On the front of an inspection drone, this cover shields a stereo camera pair, a ranger and a pilot camera from rain and knocks, and admits cooling air through a 66 x 39 x 2 mm foam filter, bonded behind its slots to keep out sand and spray. Measured forward from its joint with the roof cover and up from the deck, the 118 x 22 mm sensor board faces forward at 16, height 44, with holes 26 apart, 8 mm lenses 104 apart ending at 26, and an 8 x 15 mm ranger 23 to the right, seen from the front, ending at 26.5; each lens has a 12 mm cover glass and needs a clear 50° view, and the ranger has an 11 x 18 mm glass that must see straight ahead. The pilot camera is 14 mm square and 8 deep with a 10 mm lens 4 mm longer, the deck offers drilled bosses 42 each side of centre, ending at 21, height 62, with screws from behind, on 12 mm wide tabs that rise from the deck and reach 5 forward, the cover below ends at height 21 in front and rises to 29 at the sides, and 20,000 are made yearly.

All the openings face forward, so I mould the visor in polycarbonate with a straight pull in that direction. The mould itself then forms tunnels and grille without slides. Walls are 2 mm thick.

The front face stands 42 mm ahead of the joint and slants back at the sides, where the camera glasses lie about 4 mm deep at their centres, but almost flush at their outer edges, which a knock can still reach. The slanted faces must therefore move 2 mm forward: the outer edges, now 0.3 mm deep, then lie 2.3 mm deep, and the longer tunnels keep their flare and the view. Each camera looks through a tunnel that flares by 28° a side, giving 56° against the 50° asked for. Tunnel walls are 1.4 mm. The pilot camera is bonded into a 14.1 mm square socket nearer the face, with its own flared opening.

Two bosses end 26 mm ahead of the joint, so 10 mm spacers hold the sensor board at its place. Two larger ones meet the deck's bosses and take the screws from behind. Air enters through nine upright slots and two level ones in the brow.

The model, in CadQuery:

```python
"""Visor. Forward is -y; the joint with the roof cover is at y = -134 and the deck's top at z = 335."""

from math import radians, tan
import cadquery as cq

SIDES = (1, -1)
WALL = 2  # moulded shells
DRAFT = 1.5
RIB_DRAFT = 0.55
PILOT = {2.2: 1.75, 2.9: 2.3}  # for tapping screws
BOSS_D = {2.2: 5, 2.9: 6}
HALF_W = 70
WAIST = 335
CROWN = 428
NOSE_Y = -160
NOSE_FLAT = 38
SEAM_Y = -134
VISOR_Y, VISOR_CHIN, VISOR_BROW, EYE_Z, VISOR_PANEL = -176, 356, 400, 379, (64, 32, 4)
GRILLE_SLOTS, GRILLE_PITCH, GRILLE_W = 9, 6.8, 3.4
NOSE_SCREW_X = 42
VISOR_SCREW_Z = 397
VISOR_BOSS_Y = -155
TAB_Y = -139
BASELINE, RANGER_X, RANGER = 104, 23, (8, 15, 10.5)
SENSOR_SCREW_X = 13
EYE_GLASS = 12
RANGER_GLASS = (11, 18)
FRONT_SENSOR_Y, SENSOR_SPACER, PILOT_CAMERA, PILOT_Y = -150, 10, 14, -170


def oblong(w, h, r, *centres):
    return cq.Sketch().push(centres).rect(w, h).reset().vertices().fillet(r).reset()


def across(y):
    """The plane of x and z at y; it faces the nose."""
    return cq.Workplane("XZ", origin=(0, y, 0))


def cones(points, d, length, draft):
    """Round bosses or holes that run forward from the points; draft narrows them on the way."""
    end = d / 2 - length * tan(radians(draft))
    return cq.Compound.makeCompound(
        [cq.Solid.makeCone(d / 2, end, length, cq.Vector(*p), cq.Vector(0, -1, 0)) for p in points]
    )


def faceted(facets, radius, inset):
    """A body bounded by facets (point, outward normal) and their mirror images, with all edges rounded."""
    form = cq.Workplane(origin=(0, 0, WAIST)).box(500, 500, 500)
    for point, normal in facets:
        for s in SIDES if normal[0] else (1,):
            facet = cq.Plane(
                origin=(s * point[0], *point[1:]), normal=(s * normal[0], *normal[1:])
            )
            form = form.cut(
                cq.Workplane(facet).workplane(offset=-radius).rect(2000, 2000).extrude(1000)
            )
    core = form.solids()
    return core.shell(radius - inset, kind="arc").union(core)


def lean(z):
    """How far the roof cover's drafted walls have come in at z."""
    return (z - WAIST) * tan(radians(DRAFT))


def screw_bosses(body, tops, height, screw=2.9):
    """Adds bosses for tapping screws, cored from their tops down to the wall."""
    return body.union(cones(tops, BOSS_D[screw], height + 0.3, -RIB_DRAFT)).cut(
        cones(tops, PILOT[screw], height, RIB_DRAFT)
    )


VISOR_FACE, VISOR_SLOPE = [((0, VISOR_Y, VISOR_BROW), normal) for normal in ((0, -20, -1), (0, -7, 10))]


def visor_form(inset):
    corner = (NOSE_FLAT - 1, VISOR_Y, VISOR_BROW)
    return faceted([
        VISOR_FACE, (corner, (11, -17, -1)), ((HALF_W - lean(EYE_Z), SEAM_Y, EYE_Z), (1, -0.1, tan(radians(DRAFT)))),
        VISOR_SLOPE, (corner, (5, -8, 11)), ((0, SEAM_Y, CROWN), (0, -1, 10)), ((HALF_W - 14, SEAM_Y, CROWN), (5, -1, 6)),
        ((0, NOSE_Y, VISOR_CHIN), (0, -1, -20)), ((NOSE_FLAT, NOSE_Y, VISOR_CHIN), (6, -1, -20)), ((0, SEAM_Y + 20, 0), (0, 1, 0))], 4, inset)


EYE_Y = FRONT_SENSOR_Y - 10.2  # the seats of the cover glasses
EYES = [(s * BASELINE / 2, EYE_Z) for s in SIDES]
RANGER_MOUTH = FRONT_SENSOR_Y - RANGER[2] - 0.2


def visor_tunnels(grow):
    """The flared ways in front of the eyes and the ranger."""
    ranger = oblong(*[side + 0.2 + 2 * grow for side in RANGER_GLASS], 1 + grow, (RANGER_X, EYE_Z))
    return (
        across(RANGER_MOUTH + grow)
        .placeSketch(ranger)
        .extrude(24, taper=-4)
        .union(cones([(x, EYE_Y + grow, z) for x, z in EYES], EYE_GLASS + 0.2 + 1.2 * grow, 24, -28))
    )


inside = visor_tunnels(1.4)
inside = screw_bosses(inside, [(s * NOSE_SCREW_X, VISOR_BOSS_Y, VISOR_SCREW_Z) for s in SIDES], 22)
inside = screw_bosses(inside, [(s * SENSOR_SCREW_X, FRONT_SENSOR_Y - SENSOR_SPACER, EYE_Z) for s in SIDES], 20, 2.2)
inside = inside.union(
    across(PILOT_Y + 7)
    .placeSketch(oblong(PILOT_CAMERA + 2.6, PILOT_CAMERA + 2.6, 2, (0, EYE_Z)))
    .extrude(14, taper=-1)
).intersect(visor_form(WALL / 2))

visor = (
    visor_form(0)
    .cut(visor_form(WALL))
    .cut(across(SEAM_Y).rect(1000, 1000).extrude(-100))
)
# passes the deck's tabs
visor = visor.cut(
    across(SEAM_Y)
    .center(0, VISOR_CHIN)
    .rect(2 * NOSE_SCREW_X + 14, 24)
    .extrude(SEAM_Y - TAB_Y + 1, taper=1)
)
visor = visor.union(inside).cut(visor_tunnels(0))
visor = visor.cut(across(EYE_Y).pushPoints(EYES).circle(9 / 2).extrude(-1.4))
visor = visor.cut(
    across(RANGER_MOUTH)
    .placeSketch(oblong(RANGER[0] + 0.6, RANGER[1] + 0.6, 1, (RANGER_X, EYE_Z)))
    .extrude(-1.4)
)
visor = visor.cut(
    cq.Workplane(cq.Plane(VISOR_FACE[0], (1, 0, 0), VISOR_FACE[1]))
    .placeSketch(oblong(*VISOR_PANEL, (0, EYE_Z - VISOR_BROW)))
    .extrude(-0.5, taper=15)
)
visor = visor.cut(
    across(PILOT_Y)
    .placeSketch(oblong(PILOT_CAMERA + 0.1, PILOT_CAMERA + 0.1, 1, (0, EYE_Z)))
    .extrude(-8, taper=-RIB_DRAFT)
)
visor = visor.cut(cones([(0, PILOT_Y, EYE_Z)], 10.4, 8, -25))
grille = [((k - GRILLE_SLOTS // 2) * GRILLE_PITCH, VISOR_BROW + 14) for k in range(GRILLE_SLOTS)]
visor = visor.cut(
    across(VISOR_Y)
    .placeSketch(oblong(GRILLE_W + 0.8, 14, 1.6, *grille))
    .extrude(-38, taper=RIB_DRAFT)
)
visor = visor.cut(
    across(VISOR_Y - 1)
    .placeSketch(oblong(25, 3, 1.2, *[(s * 15, VISOR_BROW + 2.6) for s in SIDES]))
    .extrude(-14, taper=1)
)

result = visor
```
